A mower's cutter spindle runs in a 66 mm housing that passes through the middle of a 3 mm sheet deck. The deck alone is too soft to hold it upright, and I want a stiffener underneath.

Zero is the deck's underside at the spindle's centre. The deck's side skirts are 818 mm apart inside, with 3 mm bend radii at the top. M10 weld nuts hang under the deck at x ±85, y 0 and at x ±330, y -30, with screw ends reaching 12 mm down. The cutter's bolts turn 52 mm below the deck, so stay above 40.

Worst case: one blade is lost and the other pulls 4.9 kN, turning with the spindle, 80 mm down. That is about 400 N m, in every direction in turn. Wet grass packs in here. 300 a year.

Bare deck can't take this. If the spindle tilts sideways, each half of the deck gets 200 N m, and even a strip 400 mm wide and 3 mm thick has a modulus of only 600 mm³: 333 MPa.

A channel closes a box with the deck. It is 130 mm wide and 30 deep, in 3 mm S235, laser-cut, folded and welded in. Deck and web then stand 30 mm apart. At the weakest section, beside the 66.3 mm hole for the housing, 64 mm of web at that distance gives about 5,700 mm³ and 35 MPa. Tilting fore and aft twists the box: 200 N m / (2 x 127 x 30 x 3 mm³) = 9 MPa.

The channel runs from skirt to skirt, 818 mm. Its legs' top corners are clipped by 4 mm to clear the deck's bends and vent the box. All four weld nuts fit inside, and the cutter's bolts pass 22 mm below.

The model, in CadQuery:

```python
"""Spindle beam. A channel from skirt to skirt; its legs stand against the deck's underside at z = 0."""

import cadquery as cq

SLIP = 0.3  # play of a cut hole round what is welded into it
DECK_T = 3
DECK_R = 3
DECK_X = 412
BEAM_W, BEAM_H = 130, 30  # with the deck it makes a box round the spindle
HOUSING_D = 66

end, corner = DECK_X - DECK_T, DECK_R + 1

channel = (
    cq.Workplane("XY", origin=(0, 0, -BEAM_H))
    .box(2 * end, BEAM_W, BEAM_H, centered=(True, True, False))
    .edges("|X and <Z")
    .fillet(DECK_R + DECK_T)
)
inside = (
    cq.Workplane("XY", origin=(0, 0, DECK_T - BEAM_H))
    .box(2 * end, BEAM_W - 2 * DECK_T, BEAM_H - DECK_T, centered=(True, True, False))
    .edges("|X and <Z")
    .fillet(DECK_R)
)

beam = (
    channel.cut(inside)
    .edges("|Y and >Z")
    .chamfer(corner)  # clears the deck's bends, and vents the box
    .faces("<Z")
    .workplane(origin=(0, 0, 0))
    .hole(HOUSING_D + SLIP)
)

result = beam
```
